A plastic centrifuge rotor needs a metal core that seats it on the motor's shaft at 11,000 rpm; it is lifted off by hand and washed in detergent. With heights from the foot of the shaft's cone, which tapers from 14 mm across to 9.2 mm at its top, 16 mm up, a 3 mm cross pin, 18 mm long, drives the core at 5 mm, an M5 screw tightened to 2.5 N m draws it down from a head 43 mm or more up, and the plastic is moulded round it from 9 to 24 mm. Above that a knob, which clamps the tubes' cover, centres by a 13 mm bore from 25 to 31 mm and screws on by an M12 thread from there to 43 mm. A missing tube pulls sideways with 13 N, users can't see the pin as they fit the rotor, and 3,000 cores are made a year.

Cone, pilot and thread all lie round one axis and must run true, so the core is turned. Stainless 303 cuts easily and stands detergent.

The bore repeats the shaft's cone and goes on for 2 mm past the shaft's end, so the cone seats and nothing else touches first. A 5.5 mm hole then passes the screw. Tightening pulls with about 2,500 N (2.5 / (0.2 × 0.005)). The thinnest section, the 9.4 mm neck below the thread, has 45.6 mm² and bears 55 MPa in compression.

Three slots, 3.7 mm wide, cross the underside, so the pin fits every 60 degrees. Each has a V-shaped lead-in 9.4 mm wide. At the pin's ends, 9 mm from the axis, neighbouring slots are only 9 mm apart, so the lead-ins meet in ridges. The pin finds no flat to rest on, and the rotor seats however it is turned.

The body is 24 mm across. A groove 1 mm deep, from 12 to 15 mm up, locks the plastic lengthwise. On a smooth body only the plastic's shrinkage, which creep relaxes, would resist the screw's 2.5 N m while the rotor is held by hand. So a straight knurl of 1 mm pitch, 0.4 mm deep, runs from 16 to 23 mm up. Its 75 grooves give the plastic 210 mm² to bear on (75 × 0.4 × 7), which the screw's torque loads with about 1 MPa (2,500 / 11.8 / 210). The pilot is 12.97 mm, which leaves the knob 0.03 mm of play.

CAD program (FreeCAD, mm):

```python
"""Hub."""

import math
import FreeCAD as App
import Part
from FreeCAD import Vector

HUB_D = 24
HUB_H = 24
SHAFT_D = 14
TAPER = 0.3
NOTCHES = 3
NOTCH_W = 3.7
NOTCH_H = 7
NOTCH_LEAD = 4.7
HUB_GROOVE = (12, 15)
HUB_KNURL = (16, 23)
KNURL_TEETH = 75
KNURL_DEPTH = 0.4
SHAFT_H = 16
SCREW_D = 5
STUD_D = 12
STUD_RELIEF = 3
STUD_NECK = 9.4
STUD_Z = 28
STUD_TOP = 43
PILOT_D = 13
PILOT_PLAY = 0.03
ORIGIN = Vector(0, 0, 0)
X = Vector(1, 0, 0)
Z = Vector(0, 0, 1)


def turned(*corners):
    """A profile (r, z) revolved about z."""
    points = [Vector(x, 0, z) for x, z in corners]
    return Part.Face(Part.makePolygon(points + points[:1])).revolve(ORIGIN, Z, 360)


def cone_r(z):
    return (SHAFT_D - TAPER * z) / 2


r, land, stud, neck, clear, (low, high) = HUB_D / 2, (PILOT_D - PILOT_PLAY) / 2, STUD_D / 2, STUD_NECK / 2, SCREW_D / 2 + 0.25, HUB_GROOVE
throat, deep = cone_r(SHAFT_H), SHAFT_H + 2

hub = turned((0, 0), (r - 0.5, 0), (r, 0.5), (r, low), (r - 1, low), (r - 1, high), (r, high), (r, HUB_H), (land, HUB_H), (land, STUD_Z - 0.5), (land - 0.5, STUD_Z), (0, STUD_Z))
root = [e for e in hub.Edges
        if isinstance(e.Curve, Part.Circle)
        and abs(e.Curve.Radius - land) < 1e-4
        and abs(e.Curve.Center.z - HUB_H) < 1e-4]
hub = hub.makeFillet(0.4, root)
hub = hub.fuse(turned((0, STUD_Z), (neck, STUD_Z), (neck, STUD_Z + STUD_RELIEF), (stud, STUD_Z + STUD_RELIEF), (stud, STUD_TOP - 1), (stud - 1, STUD_TOP), (0, STUD_TOP))).removeSplitter()
hub = hub.cut(turned((0, 0), (cone_r(0), 0), (throat, SHAFT_H), (throat, deep), (clear, deep + (throat - clear) * math.tan(math.radians(20))), (clear, STUD_TOP), (0, STUD_TOP)))

length = HUB_D + 2
side = NOTCH_LEAD * 2 ** 0.5
notch = Part.makeBox(length, NOTCH_W, NOTCH_H, Vector(-length / 2, -NOTCH_W / 2, 0))
lead = Part.makeBox(length, side, side, Vector(-length / 2, -side / 2, -side / 2)).rotated(ORIGIN, X, 45)
for i in range(NOTCHES):
    angle = i * 180 / NOTCHES
    hub = hub.cut(notch.rotated(ORIGIN, Z, angle))
    hub = hub.cut(lead.rotated(ORIGIN, Z, angle))

# a straight knurl keeps the plastic from turning on the core
low, high = HUB_KNURL
side = KNURL_DEPTH * 2 ** 0.5
groove = Part.makeBox(side, side, high - low, Vector(r - side / 2, -side / 2, low)).rotated(Vector(r, 0, 0), Z, 45)
hub = hub.cut(Part.makeCompound([groove.rotated(ORIGIN, Z, i * 360 / KNURL_TEETH) for i in range(KNURL_TEETH)]))

result = hub.removeSplitter()
Part.show(result)
```
